An exhaust filter of 43 kg stands on a vacuum pump's outlet, held only by this flange. Heights are from the gasket face, which looks down.

- Pump side: DN100 PN6 drilling, 210 mm outside, four 18 mm holes on a 170 mm circle, the first 40° from the filter's oil return port. A full-face gasket lies between.
- Filter side: an upright steel pipe, 114.3 mm outside with a 3 mm wall, is joined on gas-tight for good. The flange must centre it.
- Gas: 540 m³/h of oily air, up to 50 kPa gauge and 80 °C.
- Worst load when dry: 210 N m of tilting moment from sideways shaking, in any direction, together with the pressure.
- Oil: while the pump runs, up to 8 litres (7 kg) also stand in the filter, about 0.26 m up, and shake with it.
- Needed: 300 a year.

The standard fixes the outside and the drilling. Thickness, bore and pipe joint are mine.

I laser cut the blank with its holes from 12 mm S235, which welds well, then face both sides and turn a socket 116 mm wide and 3 mm deep. With a 108 mm bore this leaves a 4 mm ledge that the pipe stands on, centred to within 0.85 mm, while it is welded.

The flange is 10 mm thick, so 7 mm remains under the socket. The dry moment is that of 43 kg, about 0.5 m up, shaken at 1 g; the oil adds 7 x 9.81 x 0.26 = 18 N m, which makes 228 N m. With the moment across one pair of bolts, the worst bolt pulls 228 / (2 x 0.085) = 1,341 N, plus 115 N from pressure. Over the 27 mm from bolt circle to socket edge, and a quarter of the socket's circumference (91 x 7² / 6 = 743 mm³), that bends the steel to 53 MPa, far below the 235 MPa at which it yields. The full-face gasket supports the flange out to its edge, so tightening the bolts does not dish it. The gasket face stays free of paint.

The part in CadQuery (millimetres):

```python
"""Inlet flange."""

import cadquery as cq

FLANGE_D, FLANGE_T = 210, 10
FLANGE_PCD, FLANGE_HOLE, FLANGE_HOLES, FLANGE_ANGLE = 170, 18, 4, 40
FLANGE_BORE, SOCKET_D, SOCKET_DEPTH = 108, 116, 3  # bore, and socket of the standard's size for the pipe

result = (
    cq.Workplane("XY")
    .circle(FLANGE_D / 2)
    .circle(FLANGE_BORE / 2)
    .polarArray(FLANGE_PCD / 2, FLANGE_ANGLE, 360, FLANGE_HOLES)
    .circle(FLANGE_HOLE / 2)
    .extrude(FLANGE_T)
    .faces(">Z")
    .workplane(origin=(0, 0, FLANGE_T))
    .circle(SOCKET_D / 2)
    .cutBlind(-SOCKET_DEPTH)
)
```
